- The pin joins two outer link plates and lets a middle plate turn between them. A breaker's folding linkage has one such joint where it hangs and one at its knee.
- Datum: the middle of the joint.
- The outer plates are 1.2 mm thick, with inner faces at ±1.1 mm. They have 3.1 mm holes, countersunk to 4.5 mm on the outside.
- The middle plate is 2 mm thick, with a 4.3 mm hole. It must stay free to turn after assembly.
- Coil springs run past at ±2.65 mm.
- At worst, just before the closed linkage folds, two springs load the hanging joint with 145 N each, and the contacts push through the links with another 130 N: 420 N.
- The joint is greased and swings by up to about 60° at each operation.
- 100,000 pins a year are needed.

If a plain pin were riveted here, the outer plates would be squeezed on to the middle one. A shoulder prevents that: 4.2 mm in diameter and 2.2 mm long, it sets the plates' distance and leaves the middle plate 0.2 mm of side play and 0.1 mm in its hole.

The springs pass 0.35 mm outside the plates, which leaves no room for heads. The 3 mm tails are therefore riveted into the countersinks and end flush, 4.6 mm apart.

The load allows a soft steel. In double shear, the two tails see 420 / 14.1 = 30 MPa, and the shoulder bears on the middle plate with 420 / (4.2 × 2) = 50 MPa. C10C is enough for this, and its tails spread without cracking.

Cold heading forms shoulder and tails quickly and without waste. The pin is zinc plated before riveting.

CAD program (build123d, mm):

```python
"""Link pin, drawn as riveted. As headed, its tails are straight and about 1.7 mm long, to fill the countersinks."""

from build123d import *

PLAY = 0.2
THIN = 1.2
THICK = 2
LINK_PIN, LINK_SINK = (4.2, 3), (4.5, 3.1)  # shoulder and tails; countersink and hole
LINKS_W = THICK + PLAY + 2 * THIN


def disc(d, *places):
    with BuildSketch() as s:
        with Locations(*places or [(0, 0)]):
            Circle(d / 2)
    return s.sketch


def pad(sketch, start, end, taper=0, plane=Plane.XY, mode=Mode.ADD):
    """Extrudes a sketch between two levels; a positive taper narrows it on the way."""
    way, level = plane.z_dir * (end - start), plane.offset(start)
    prisms = extrude(level * sketch, way.length, dir=way.normalized(), mode=Mode.PRIVATE).solids()
    if taper:
        prisms = [s.draft(s.faces().filter_by(plane, reverse=True), Plane(level.origin, z_dir=way), taper) for s in prisms]
    add(prisms, mode=mode)


shoulder, tail = LINK_PIN
with BuildPart() as p:
    pad(disc(shoulder), THIN - LINKS_W / 2, LINKS_W / 2 - THIN)
    pad(disc(tail), -LINKS_W / 2, LINKS_W / 2)
    for side in (-1, 1):
        pad(disc(LINK_SINK[0]), side * LINKS_W / 2, side * (LINKS_W / 2 - 1), 45)

result = p.part
```
